- Stiffens the open top of a sheet-steel cabinet and carries its cable entry plate.
- It is welded into an opening 697.6 wide and 292.6 deep, flush with the top. Datum: middle of that opening at its outer face; y points to the front.
- Entry plate: 692 x 287, held from above by eight M6 screws at (±331, ±129.5), (0, ±129.5) and (±331, 0).
- For lifting, M6 eye bolts replace the four corner screws. The panel may weigh 80 kg; if two eyes take it, each pulls 392 N.
- Eight single cores, four of mains and four of load at up to 289 A, enter at y 70, between x -292.5 and 300.5. Their gland nuts, 36 across flats, project inside.
- An inner door swings out below the front edge. Its top is 28.5 below the datum.
- Yearly need: 600, for dry indoor use.

This frame has to hold eight screws, pass the cables and take the lift into the cabinet walls. A folded tray of 1.2 mm DC01 does all three. It is laser-cut, folded, spot-welded in and powder-coated with the cabinet.

The window is 644 x 241, which leaves 9 mm from each screw's centre to its edge. The outermost gland nut reaches x = 300.5 + 20.8 = 321.3, and the window ends at 322. All the cores share this one opening. Their currents cancel there, so the steel round them isn't heated as it would be round a single phase.

The eight 8.7 mm holes take clinch nuts on the inner face, where a lifting pull seats them harder. Each corner nut lies within 18 mm of two flanges, which carry its 392 N into the walls.

The flanges are 25 deep. That gives the welds a flat land and leaves 3.5 mm above the inner door as it swings out.

The part in CadQuery (millimetres):

```python
"""Top frame, drawn upside down: z = 0 is its outer face, and z points down into the cabinet."""

import cadquery as cq

WIDTH = 700
SHEET = 1.2  # the cabinet's walls and this frame; each fold's inner radius is one thickness
SHELL_DEPTH = 295
INSIDE_X = WIDTH / 2 - SHEET
CORNER_GAP = 0.3  # play in each flange's length, half at either end
PLATE_DEPTH = 287
PLATE_SCREW_PITCH = 331
PLATE_SCREW_EDGE = 14
TOP_SCREWS = [(i * PLATE_SCREW_PITCH, j * (PLATE_DEPTH / 2 - PLATE_SCREW_EDGE)) for j in (-1, 0, 1) for i in (-1, 0, 1) if i or j]
FRAME_FLANGE, FRAME_LAND, FRAME_CORNER = 25, 9, 6  # the land runs from a screw to the window
CLINCH = {4: (5.4, 7.9, 2), 5: (6.4, 8.7, 2), 6: (8.7, 11, 4), 8: (10.5, 12.7, 5.5)}  # hole, body, height


def folded(width, length, flange, thick):
    """A channel along y: a sheet on z = 0 with a flange folded up at either side."""
    inside = (
        cq.Workplane("XY", origin=(0, 0, thick))
        .box(width - 2 * thick, length, flange, centered=(True, True, False))
        .edges("|Y and <Z")
        .fillet(thick)
    )
    return (
        cq.Workplane("XY")
        .box(width, length, flange, centered=(True, True, False))
        .edges("|Y and <Z")
        .fillet(2 * thick)
        .cut(inside)
    )


def tray(width, length, flange, thick):
    """A sheet on z = 0 with four flanges folded up; its corners are relieved."""
    fold = 2 * thick
    sides = folded(width, length - 2 * fold, flange, thick)
    ends = folded(length, width - 2 * fold, flange, thick).rotate((0, 0, 0), (0, 0, 1), 90)
    upper = cq.Workplane("XY").workplane(offset=fold + thick)
    side_flanges = (
        upper.pushPoints([(-(width - thick) / 2, 0), ((width - thick) / 2, 0)])
        .rect(thick, length - 2 * thick - CORNER_GAP)
        .extrude(flange - fold - thick)
    )
    end_flanges = (
        upper.pushPoints([(0, -(length - thick) / 2), (0, (length - thick) / 2)])
        .rect(width - 2 * thick - CORNER_GAP, thick)
        .extrude(flange - fold - thick)
    )
    return sides.union(ends).union(side_flanges).union(end_flanges)


window = (
    cq.Workplane("XY")
    .rect(2 * (PLATE_SCREW_PITCH - FRAME_LAND), PLATE_DEPTH - 2 * (PLATE_SCREW_EDGE + FRAME_LAND))
    .extrude(SHEET)
    .edges("|Z")
    .fillet(FRAME_CORNER)
)
screw_holes = cq.Workplane("XY").pushPoints(TOP_SCREWS).circle(CLINCH[6][0] / 2).extrude(SHEET)

result = (
    tray(2 * INSIDE_X, SHELL_DEPTH - 2 * SHEET, FRAME_FLANGE, SHEET)
    .cut(window)
    .cut(screw_holes)
)
```
